Inside a foam shin roller, this core carries the foam and turns with it on a fixed steel bar of 38 mm diameter. The foam is 495 mm long and 128 mm across, and it is moulded directly round the core. Plain bushes with a 45 mm body, 25 mm long and bored 39 mm, are pressed in at both ends and run on the bar. A dished side cover, 2.5 mm thick, lies between each bush's flange and the core's end, and its middle must be held 3 mm outside the foam's end. Shins or heels push with up to 770 N, usually spread over the length. The roller is used indoors and wiped with disinfectant. The yearly quantity is 600.

The core needs a smooth outside for the foam, two bush seats and little weight, because users lift it at every repetition. Aluminium tube (6061-T6) of 50 mm with a 3 mm wall gives that at about 0.6 kg. It does not rust, and behind the foam and covers it needs no coating. At 600 a year I cut it from tube and turn it; no tool is needed. It is degreased before moulding, so that the foam holds on it.

It is 501 mm long, so it stands 3 mm out of the foam at each end and holds the covers there. The 44 mm bore is opened to 45 mm for 25 mm at each end. The bush enters only 22.5 mm, so its flange clamps the cover before its body meets the step. The wall there is still 2.5 mm.

Stiffness decides the material. Once the bushes' play is taken up, only 2.5 mm of room is left over the bar. PVC tube of the same size is about 0.3 kg lighter, but under 770 N spread along it, it sags about 3 mm between the bushes. That is about 0.5 mm more than the room, so it can touch and rub. The aluminium core sags only about 0.13 mm at 770 N, or 0.2 mm if the whole push comes at the middle, and runs free.

The model, in FreeCAD:

```python
"""Roller core, turned from 50 x 3 aluminium tube."""

import FreeCAD as App
import Part
from FreeCAD import Vector

ROLLER_L = 495
CORE_D = 50
CORE_WALL = 3
CORE_SEAT = 45
CORE_OUT = 3
LINER_L = 25
CORE_L = ROLLER_L + 2 * CORE_OUT

tube = Part.makeCylinder(CORE_D / 2, CORE_L)
bore = Part.makeCylinder(CORE_D / 2 - CORE_WALL, CORE_L)
seat_bottom = Part.makeCylinder(CORE_SEAT / 2, LINER_L)
seat_top = Part.makeCylinder(CORE_SEAT / 2, LINER_L, Vector(0, 0, CORE_L - LINER_L))

result = tube.cut(bore).cut(seat_bottom).cut(seat_top)
Part.show(result)
```
